This cap holds an omni wheel on its shaft and is the wheel's visible centre. Positions are in mm along the axle, counted from the robot's centre; outward is larger.

- Shaft: a step at 25.9, then an M2 thread to 29, with a nylon locking patch.
- Hub: a flat floor at 25.9, in a recess 8.4 mm across.
- Outer wheel plate: a 5.8 mm bore. Its face is at 30.65, with a recess of at least 14.2 mm down to 29.45.

The hub is a press fit. When the cap first catches the thread, the hub still stands 2.2 mm short of home, and the cap must draw it in with up to 220 N. It is then tightened with 0.25 N m by a 3 mm hexagon key. It must not clamp the outer plate, but may back it up against knocks. It has to come off for repair. Sixty thousand are needed a year.

The cap works as a nut. Its centre boss, 5.6 mm thick, goes through the plate and pushes on the hub's floor. 220 N on the 17 mm² round the thread is 13 MPa, which PC-ABS bears.

Threads in plastic would not stand the pull or repeated removal, so the boss has a 2.95 mm hole for a brass M2 insert, 3 mm long. The insert stops on the shaft's step, which ends the tightening. Its grip in the boss must hold the 220 N, and also the key's 0.25 N m, on and off, which reaches the thread through the insert. Both are to be tested.

The dome is 14.5 mm across and 0.9 mm high, with a key socket 2.3 mm deep; 1 mm of plastic remains between socket and insert hole. Under the dome a ring reaches to 29.6 mm, 0.15 mm clear of the plate, and touches it only if a knock bends the plate outward or the dome's edge inward.

A polished mould parts at the rim and forms dome and socket with no further work.

The part in CadQuery (millimetres):

```python
"""Wheel cap. A domed nut: its boss draws the hub on to the shaft, with no load on the gearbox, and is tightened on the shaft's step; z counts as along the axle."""

import math
import cadquery as cq

WHEEL_MID = 25.7
ROW_PITCH = 5.1
PLATE_WEB = 1.2
CAP_D, CAP_TOP, CAP_DOME, CAP_EDGE, CAP_HEX = 14.5, 32.9, 0.9, 0.7, 3  # socket for a 3 mm hexagon key, ISO 2936
CAP_BOSS_D, CAP_FOOT, INSERT_D, INSERT_L = 5.6, 25.9, 3, 3  # the insert seats on the shaft's step, and the boss on the hub
CAP_RING_GAP = 0.15  # the cap's ring stands clear of the outer plate, and only backs the rim against knocks

r, rim, seat = CAP_D / 2, CAP_TOP - CAP_DOME, WHEEL_MID + ROW_PITCH / 2 + PLATE_WEB + CAP_RING_GAP
under = rim - CAP_EDGE
dome_r = (r**2 + CAP_DOME**2) / (2 * CAP_DOME)
half = math.asin(r / dome_r) / 2  # half the dome's angle from the axis to the rim

cap = (
    cq.Workplane("XZ")
    .polyline([
        (r, rim), (r, under), (6.4, under), (6.3, seat), (5.3, seat), (5.2, under - 0.3), (CAP_BOSS_D / 2 + 0.05, under - 0.3),
        (CAP_BOSS_D / 2 - 0.05, CAP_FOOT), (0, CAP_FOOT), (0, CAP_TOP),
    ])
    .threePointArc((dome_r * math.sin(half), CAP_TOP - dome_r * (1 - math.cos(half))), (r, rim))
    .close()
    .revolve(360, (0, 0, 0), (0, 1, 0))
    .edges(cq.selectors.NearestToPointSelector((0, 0, rim)))
    .fillet(0.25)
)

socket = (
    cq.Workplane("XY", origin=(0, 0, CAP_TOP))
    .transformed(rotate=(0, 0, 30))
    .polygon(6, (CAP_HEX + 0.08) / math.cos(math.radians(30)))
    .extrude(-2.3)
)
bore = cq.Workplane("XY", origin=(0, 0, CAP_FOOT)).circle((INSERT_D - 0.05) / 2).extrude(INSERT_L + 0.7)

result = cap.cut(socket).cut(bore)
```
